It carries a robot arm round its vertical axis. Datum: that axis and the base's underside.

An oil-filled reducer (180 mm pilot, 222 mm flange, sixteen M10 on 204 mm) seats at height 92, facing down. Its motor (130 mm square, 110 mm spigot, four M8 on 145 mm) stands upright at height 197. An identical pair lies on the shoulder axis, 260 out and 430 up: reducer seat 45 to the near side, motor face 60 to the far side. Each drive peaks at 1,960 N m.

A loose stop dog, 132 to 211 mm out and 40 to 91 high, must be pushed round with an estimated 47 kN. Fixed stops begin 155 mm out. Two M8 buffers catch the link arm's lug, 120 mm from the shoulder axis. An M10 zero gauge sits at height 185, 228 behind. 400 a year.

Two drives at right angles in one stiff, oil-tight body call for a casting, and 400 a year calls for sand. I use A356-T6.

A hollow tower with 12 mm walls wraps the upright motor and runs into a 270 mm drum on the shoulder axis. The tower is open at the top, so the motor drops in. Each drive has its own cored oil room, with the reducer seat at one end and the motor face 105 mm behind it, and a lip seal where the pinion enters.

Sixteen M10 screws at 102 mm share 1,960 N m with 1.2 kN each. Tightened to 38 kN, each holds about 5.7 kN by friction.

A 540 mm disc carries the zero gauge. Under it, a lug on the skirt reaches 153 mm out and down to height 55. Left as cast, its flanks would keep 1° of draft, touch only the dog's top edge and stand 0.6 mm off at the lug's foot. With a yield of about 200 MPa, the aluminium would crush until a band some 14 mm high bears. So both flanks are cast with 3 mm of stock and milled upright from the lug's foot to height 95. This is done from below, with an 8 mm cutter that just passes the skirt. The lug then meets the dog flat over about 18 × 36 mm, and 47 kN presses with roughly 72 MPa. The dog can lift by 0.9 mm, and stays clear of the stock left above. Two cast abutments on the drum's rim hold the shoulder buffers.

The model, in CadQuery:

```python
"""Rotating column."""

import math
import cadquery as cq

SHOULDER_OUT = 260
SHOULDER_UP = 430
A2_RANGE = (-155, 35)
STOCK, DRAFT, LEAD_IN = 3, 2, 0.5  # machining stock and draft of castings, chamfer of seats
REAM_SHORT = 0.6  # a reamer stops so far above the drill's cone
PITCH = {6: 1, 8: 1.25, 10: 1.5, 12: 1.75}
TAP_DRILL = {6: 5, 8: 6.8, 10: 8.5, 12: 10.2}
DOWEL = (8, 16)
BASE_T = 19.05
BASE_RECESS = 2  # centres the A1 reducer
POST_X = -228
TRAIL_AT = 130
SLIDE_T = 2
DOG_W = 31.75
DOG_H = 50.8
LUG1_R = 153
LUG1_Z = 55
LUG1_HALF = 14.5
BIG_FLANGE_D, BIG_CASE_R, BIG_PILOT_D, BIG_OUT_Z = 222, 102, 180, 75
CASE_SCREWS = 16
O_RING_LEAD = (3, 20)  # length and angle of the cone that leads it into its bore
MOTOR_SPIGOT_D, MOTOR_HOLE_R = 110, 72.5
DISC_R, DISC_Z, DISC_T, RIM_IN_R = 270, 159, 10, 212
SKIRT_R, SKIRT_Z, COLUMN_WALL = 128, 46, 12  # skirt round the A1 reducer
A1_SEAT_Z, MOTOR_BACK = BASE_T - BASE_RECESS + BIG_OUT_Z, 105
DRUM_R, DRUM_Y, A2_SEAT_Y = 135, (-65, 12), -45
COLUMN_ROWS = [(163, 131, 165, -10, 68), (205, 125, 165, -15, 55), (260, 124, 205, -22, 43), (320, 122, 280, -26, 36),
               (380, 110, 325, -27, 33), (450, 82, 330, -27, 32), (525, 62, 290, -27, 31)]
CUP_MOUTH = (532, 61, 284, -27, 31)
CUP_EDGE = [(-150, 256), (-66, 270), (7, 311), (60, 366), (110, 435), (165, 515)]
A2_OVERRUN = 6  # degrees from a software limit to its buffer
STOP2_R = 120
STOP2_HALF = 30
BUFFER_H = 16
COLUMN_HOLDER, COLUMN_CLAMP = (-42, -203, 177), (-140, -128, 177)
GAUGE2_R = 148
EYE_BOSS_D, EYE_BOSS_H, EYE_SEAT_D = 30, 30, 38  # an eye bolt DIN 580 M12 turns on the seat, and lies on it with its collar of 30
HOLDER_PITCH = 58
INPUT_SEAL_D = 52
X, Y, Z = cq.Vector(1, 0, 0), cq.Vector(0, 1, 0), cq.Vector(0, 0, 1)
CENTRE = [(0, 0)]
DRILL_POINT = math.tan(math.radians(20))


def facing(origin, normal, x_dir=None):
    """A plane whose x lies along the piece's x, or along its y if it faces along x."""
    return cq.Plane(cq.Vector(origin), cq.Vector(x_dir or (Y if abs(normal.x) > 0.01 else X)), normal)


def raised(plane, offset):
    return facing(plane.origin + plane.zDir * offset, plane.zDir, plane.xDir)


def turned_over(plane, offset=0):
    return facing(plane.origin + plane.zDir * offset, -plane.zDir, plane.xDir)


def side(y):
    """The side view (x, z), seen from -y."""
    return facing((0, y, 0), -Y)


def polar(r, angle, about=(0, 0)):
    return about[0] + r * math.cos(math.radians(angle)), about[1] + r * math.sin(math.radians(angle))


def ring(r, count, first=0):
    return [polar(r, first + 360 * k / count) for k in range(count)]


def grid(w, h):
    return sorted({(i * w / 2, j * h / 2) for i in (-1, 1) for j in (-1, 1)})


def outline(corners, on):
    """A closed wire through corners (x, y) or (x, y, radius)."""
    runs = []
    for before, corner, after in zip([corners[-1], *corners], corners, [*corners[1:], corners[0]]):
        p = cq.Vector(corner[:2])
        if len(corner) == 2:
            runs.append((p,))
            continue
        u, v = (cq.Vector(before[:2]) - p).normalized(), (cq.Vector(after[:2]) - p).normalized()
        half, r = math.acos(u.dot(v)) / 2, corner[2]
        runs.append((p + u * (r / math.tan(half)), p + (u + v).normalized() * (r / math.sin(half) - r), p + v * (r / math.tan(half))))
    at = runs[0][0]
    path = cq.Workplane(on).moveTo(at.x, at.y)
    for run in runs:
        if (run[0] - at).Length > 1e-6:
            path = path.lineTo(run[0].x, run[0].y)
        if len(run) == 3:
            path = path.threePointArc(run[1], run[2])
        at = run[-1]
    return path.close()


def rectangle(w, h, r, on, at=(0, 0)):
    return outline([(at[0] + i * w / 2, at[1] + j * h / 2, r) for i, j in ((-1, -1), (1, -1), (1, 1), (-1, 1))], on)


def egg(a, ra, b, rb, on):
    """Two circles and the tangents between them."""
    way = math.degrees(math.atan2(b[1] - a[1], b[0] - a[0]))
    spread = math.degrees(math.acos((ra - rb) / math.dist(a, b)))
    p = [polar(ra, way + t, a) for t in (spread, 180, -spread)] + [polar(rb, way + t, b) for t in (-spread, 0, spread)]
    return cq.Workplane(on).moveTo(*p[0]).threePointArc(p[1], p[2]).lineTo(*p[3]).threePointArc(p[4], p[5]).close()


def spin(profile, on):
    """Revolves a half section (r, z) about the normal of a plane."""
    return outline(profile, facing(on.origin, -on.yDir, on.xDir)).revolve(360, (0, 0), (0, 1))


def pad(face, height, edge=0, draft=DRAFT):
    """A cast boss: drafted, with its top edge rounded."""
    solid = face.extrude(height, taper=draft)
    if not edge:
        return solid
    return solid.faces(cq.selectors.DirectionMinMaxSelector(face.plane.zDir)).edges().fillet(edge)


def blend(body, boss, radius):
    """Joins a boss to a casting and rounds the hollow corners between them."""
    old = cq.Compound.makeCompound(body.edges().vals() + boss.edges().vals())
    return (
        body.union(boss)
        .edges()
        .filter(lambda e: cq.Vertex.makeVertex(*e.positionAt(0.5).toTuple()).distance(old) > 0.01)
        .fillet(radius)
    )


def turned(half, on, spots):
    """Round cutters of a half section (r, z), one at each spot of a plane."""
    tool = cq.Workplane("XZ").polyline(half).close().revolve(360, (0, 0), (0, 1)).val()
    return cq.Workplane(on).pushPoints(spots).eachpoint(lambda spot: tool.moved(spot), True).vals()


def faced(on, d, inner=0, height=STOCK + 1, spots=CENTRE):
    """A round or ring-shaped face."""
    return turned([(inner / 2, 0), (d / 2, 0), (d / 2, height), (inner / 2, height)], on, spots)


def flat(on, w, h, r=8, height=STOCK + 1, spots=CENTRE):
    """An oblong face, pocket or keyway."""
    return [rectangle(w, h, r, on, spot).extrude(height).val() for spot in spots]


def bore(on, d, depth, lead_in=True):
    r = d / 2
    return turned([(0, 0), (0, -depth), (r, -depth), *([(r, -LEAD_IN), (r + LEAD_IN, 0)] if lead_in else [(r, 0)])], on, CENTRE)


def mouth(on, d):
    """The lead-in of a bore for an O-ring."""
    deep, slope = O_RING_LEAD
    return turned([(0, 0), (0, -deep), (d / 2, -deep), (d / 2 + deep * math.tan(math.radians(slope)), 0)], on, CENTRE)


def tapped(on, spots, d, depth, through=0, fine=0):
    """through: how far the core drill runs if it breaks out; fine: a fine pitch"""
    core, deep = (d - fine if fine else TAP_DRILL[d]) / 2, through or depth + 2 * PITCH[d]
    end = [(0, -deep - core * DRILL_POINT), (core, -deep), (core, -depth)] if deep > depth else [(0, -deep)]
    return turned([(0, 0), *end, (d / 2, -depth), (d / 2, 0)], on, spots)


def reamed(on, spots, d, depth):
    pilot, deep = (d - 0.2) / 2, depth + REAM_SHORT
    return turned([(0, 0), (0, -deep - pilot * DRILL_POINT), (pilot, -deep), (pilot, -depth), (d / 2, -depth), (d / 2, 0)], on, spots)


def spot_faced(on, d, depth, above=0):
    """Counterbores and spot faces."""
    return turned([(0, above), (0, -depth), (d / 2, -depth), (d / 2, above)], on, CENTRE)


def buffer_seat(centre, angle, r, half, y, way):
    """Where a buffer stands that a lug, half as wide to each side, meets at this angle of the side view."""
    (x, z), (dx, dz) = polar(r, angle, centre), polar(1, angle)
    lug = facing((x, y, z), cq.Vector(dx, 0, dz), Y)
    return facing(lug.origin + lug.yDir * (way * (half + BUFFER_H)), lug.yDir * -way, Y)


SHOULDER = (SHOULDER_OUT, SHOULDER_UP)
DISC_TOP = facing((0, 0, DISC_Z + DISC_T), Z)
A1_SEAT = facing((0, 0, A1_SEAT_Z), -Z, -X)
A2_SEAT = facing((SHOULDER_OUT, A2_SEAT_Y, SHOULDER_UP), -Y, -X)
A1_MOTOR, A2_MOTOR = raised(A1_SEAT, -MOTOR_BACK), raised(A2_SEAT, -MOTOR_BACK)
A2_BUFFERS = [buffer_seat(SHOULDER, -limit + way * A2_OVERRUN, STOP2_R, STOP2_HALF, -100, way) for limit, way in zip(A2_RANGE, (1, -1))]
A1_GAUGE = facing((POST_X, 0, DISC_Z + 26), Z)
A2_GAUGE = facing((SHOULDER_OUT, -38, SHOULDER_UP + GAUGE2_R), Y)
A2_LUG_FACE = turned_over(A2_GAUGE, -26)
COLUMN_EARTH = facing((-45, -82, A1_MOTOR.origin.z), Z)
A1_FILLER = facing((0, 82, A1_MOTOR.origin.z), Z)
A2_OIL_PORTS = [facing((SHOULDER_OUT, 29, SHOULDER_UP + r), Y) for r in (85, -85)]  # filler and drain, in the back of the drum
LIFTING_EYE = facing((182, -30, 545), Z)
LUG1_ROOT, DOG_Z = facing((0, 0, DISC_Z), -Z, polar(1, TRAIL_AT - 180)), 2 * BASE_T + SLIDE_T
LUG1_FLANKS = [facing((0, 0, DOG_Z + DOG_H + 4), -Z, polar(1, TRAIL_AT - 180 + hand * LUG1_HALF)) for hand in (-1, 1)]  # along the dog where it meets each flank, and clear above it
COLUMN_HOLDER_SEAT = facing(COLUMN_HOLDER, Z, Y)
COLUMN_CLAMP_SEAT = facing(COLUMN_CLAMP, Z, X)
BRACKET_SEAT, BRACKET_SCREWS = facing((-140, 0, 232), -X), grid(40, 30)
DISC_HOLES = [polar(256, a) for a in (-138, -92, -47, -2, 43, 88, 133)]
TIE_PAD = facing((-39, -251, DISC_TOP.origin.z + 5), Z)
DISC_PADS = [polar(232, a) for a in (-122, -62, 62, 122)]


def column_section(row, inset=0):
    z, r, x, y, nose_r = row
    return egg((0, 0), r - inset, (x, y), nose_r - inset, facing((0, 0, z), Z)).val()


def column_loft(rows, inset=0):
    return cq.Workplane(obj=cq.Solid.makeLoft([column_section(row, inset) for row in rows]).clean())


near, far = (A2_SEAT_Y - y for y in DRUM_Y)
shoulder_drum = spin([(0, near), (DRUM_R - 1, near, 5), (DRUM_R + 1, far, 12), (88, far - 22), (0, far - 22)], A2_SEAT)
eye_boss = pad(cq.Workplane(raised(LIFTING_EYE, -EYE_BOSS_H)).circle(EYE_BOSS_D / 2), EYE_BOSS_H + STOCK, 2)

skin = (
    column_loft(COLUMN_ROWS)
    .cut(cq.Workplane(side(150)).spline(CUP_EDGE).lineTo(200, 560).lineTo(-150, 560).close().extrude(300))
    .union(shoulder_drum)
    .union(pad(rectangle(136, 136, 14, turned_over(A2_MOTOR, 42)), 42 + STOCK))
)

top = DISC_Z + DISC_T
cable_gap = [(*polar(142, 138), 12), (*polar(RIM_IN_R + 4, 138), 25), (*polar(RIM_IN_R + 8, 162), 150), polar(RIM_IN_R - 2, 187), polar(300, 185),
             polar(300, 210), (*polar(142, 210), 12), (*polar(155, 188), 100), (*polar(155, 163), 100)]
table = spin(
    [(0, SKIRT_Z), (SKIRT_R - 3, SKIRT_Z, 3), (SKIRT_R + 2, DISC_Z - 14, 20), (RIM_IN_R - 4, DISC_Z - 1), (DISC_R, DISC_Z, 3), (DISC_R, top, 3), (0, top)],
    facing((0, 0, 0), Z),
).cut(outline(cable_gap, DISC_TOP).extrude(-50))
skin = blend(skin, table, 10)

lean = STOCK + (DISC_Z - LUG1_Z) * math.tan(math.radians(1))  # full stock at the lug's foot, and the draft above it
flank = [polar(lean - DOG_W / 2, LUG1_HALF + 90, polar(r, LUG1_HALF)) for r in (SKIRT_R - 10, LUG1_R)]
skin = skin.union(pad(outline([(x, -y, 4) for x, y in flank] + [(x, y, 4) for x, y in reversed(flank)], LUG1_ROOT), DISC_Z - LUG1_Z, 1.5, 1))  # stop lug; its flanks are milled upright, and lie flat on the dog

sunk = raised(DISC_TOP, -2)
for w, h, r, spot, height in ((44, 50, 8, (POST_X - 9, 6), 18), (36, 84, 6, COLUMN_HOLDER[:2], 10), (26, 26, 6, COLUMN_CLAMP[:2], 10)):
    skin = blend(skin, pad(rectangle(w, h, r, sunk, spot), height + STOCK, 2), 3)
skin = skin.union(pad(outline([(*polar(r, a), 3) for r, a in ((212, 212), (265, 212), (265, 216), (212, 217))], sunk), 9.5, 2))
for spot in DISC_PADS:
    skin = blend(skin, pad(rectangle(56, 50, 6, facing((*spot, sunk.origin.z), Z, spot)), 8 + STOCK, 2), 3)
skin = skin.union(pad(egg(polar(214, 216), 5, polar(210, 233), 5, sunk), 7, 2))  # rib beside the cables' gap
skin = skin.union(pad(rectangle(32, 20, 4, raised(TIE_PAD, -7)), 7, 1.5))
skin = blend(skin, pad(outline([(225, 530), (295, 530), (283, 596, 14), (237, 596, 14)], side(-28)), 36), 5)  # gauge lug
skin = skin.union(pad(outline([(232, 566, 3), (288, 566, 3), (281, 594.5, 12), (239, 594.5, 12)], side(-62)), 30))  # carries the riser, and is milled off
skin = skin.union(eye_boss)
skin = skin.union(pad(rectangle(64, 56, 8, raised(BRACKET_SEAT, -24)), 24, 2))
skin = skin.union(pad(egg((196, 186), 11, (236, 262), 11, side(-30)), 56, 4))  # rib under the shoulder
skin = blend(skin, pad(egg((92, 236), 6, (140, 305), 10, side(-60)), 44, 3), 5)
skin = skin.union(pad(egg((186, -60), 7, (177, -172), 5, sunk), 10, 3))
for seat in A2_BUFFERS:  # their abutments follow the drum's rim
    outward = math.copysign(1, seat.yDir.dot(seat.origin - A2_SEAT.origin))
    corners = [seat.toWorldCoords((0, outward * up, -back)) for back, up in ((0, -17), (0, 18), (17, 14), (52, -26), (38, -48))]
    skin = skin.union(pad(outline([(p.x, p.z, 4) for p in corners], side(-40)), 78, 2, 0))


def gear_room(seat, mouth_z):
    """The cored room of a big reducer and its pinion, with a print at each end"""
    return spin([(0, mouth_z), (114.5, mouth_z), (114, STOCK), (87, STOCK), (87, -13), (91.5, -17.5), (91.5, -38, 8), (85, -52, 6), (34, -60, 8), (32, -84, 3),
                 (20, -85), (20, -MOTOR_BACK - 30), (0, -MOTOR_BACK - 30)], seat)


cup = (
    column_loft([*COLUMN_ROWS[:-1], CUP_MOUTH], COLUMN_WALL)
    .cut(cq.Workplane("XY").box(1000, 1000, A1_MOTOR.origin.z + STOCK, centered=(True, True, False)))
    .cut(cq.Workplane(raised(A2_SEAT, -150)).circle(DRUM_R - 7).extrude(300))
    .cut(eye_boss)
    .union(outline([(-21, 176, 4), (31, 176, 4), (31, 218, 18), (-21, 218, 18)], side(-85)).extrude(70))  # drain window
    .union(pad(egg(polar(104, -38), 16, polar(118, -24), 22, facing((0, 0, 190), Z)), 14, draft=-3))  # thins the floor where the nose joins it
)
cup_room = max(cup.solids().vals(), key=lambda s: s.Volume())


def big_drive_seats(seat):
    motor = turned_over(seat, -MOTOR_BACK)
    case_dowel = [polar(BIG_CASE_R, 180 / CASE_SCREWS)]  # midway between two screws of the reducer's flange
    return [faced(seat, BIG_FLANGE_D + 4, 170), bore(seat, BIG_PILOT_D, 17, lead_in=False), mouth(seat, BIG_PILOT_D),
            tapped(seat, ring(BIG_CASE_R, CASE_SCREWS), 10, 28), reamed(seat, case_dowel, DOWEL[0], DOWEL[1] / 2 + 0.5),
            flat(motor, 142, 142, 14), bore(motor, MOTOR_SPIGOT_D, 5), bore(raised(motor, -5), INPUT_SEAL_D, 9),
            tapped(motor, ring(MOTOR_HOLE_R, 4, 45), 8, 20)]


COLUMN_CUTS = [*big_drive_seats(A1_SEAT), *big_drive_seats(A2_SEAT),
               *(flat(flank, 40, DOG_W, 4, 42, [(148, 0)]) for flank in LUG1_FLANKS),  # as wide as the dog; an 8 mm cutter passes the skirt
               flat(A1_GAUGE, 54, 60, spots=[(-9, 6)]), tapped(A1_GAUGE, CENTRE, 10, 14, 30), tapped(A1_GAUGE, [(-19, -7.5)], 6, 12),
               flat(COLUMN_HOLDER_SEAT, 94, 46), tapped(COLUMN_HOLDER_SEAT, grid(HOLDER_PITCH, 0), 6, 12),
               flat(COLUMN_CLAMP_SEAT, 36, 36), tapped(COLUMN_CLAMP_SEAT, CENTRE, 8, 12),
               flat(COLUMN_EARTH, 60, 24, 12, spots=[(18, 0)]), tapped(COLUMN_EARTH, CENTRE, 6, 12),
               faced(raised(DISC_TOP, 6), 74, spots=DISC_PADS), tapped(raised(DISC_TOP, 6), DISC_PADS, 10, 21, 21),
               tapped(DISC_TOP, DISC_HOLES, 6, 13, 13), tapped(TIE_PAD, grid(16, 0), 6, 18, 18),
               flat(A2_LUG_FACE, 80, 40, height=30, spots=[(0, 6)]), spot_faced(A2_LUG_FACE, 22, 8),
               spot_faced(A2_GAUGE, 22, 0, 16), tapped(A2_GAUGE, CENTRE, 10, 22, 22),
               faced(LIFTING_EYE, EYE_SEAT_D, height=8), tapped(LIFTING_EYE, CENTRE, 12, 22),
               tapped(side(-86), [(205, 203), (228.5, 248)], 8, 14), tapped(side(-104), [(139, 304)], 8, 14),
               *(cut for port in A2_OIL_PORTS for cut in (spot_faced(port, 20, 0, 6), tapped(port, CENTRE, 12, 15, 39, 1.5))),
               faced(A1_FILLER, 24), tapped(A1_FILLER, CENTRE, 12, 14, 64, 1.5), tapped(BRACKET_SEAT, BRACKET_SCREWS, 6, 12),
               *(tapped(seat, CENTRE, 8, 11) for seat in A2_BUFFERS)]

column = skin.cut(cq.Workplane(obj=cup_room)).cut(gear_room(A1_SEAT, 90)).cut(gear_room(A2_SEAT, 90))
column = column.val().cut(*(tool for tools in COLUMN_CUTS for tool in tools)).clean()

result = cq.Workplane(obj=column)
```
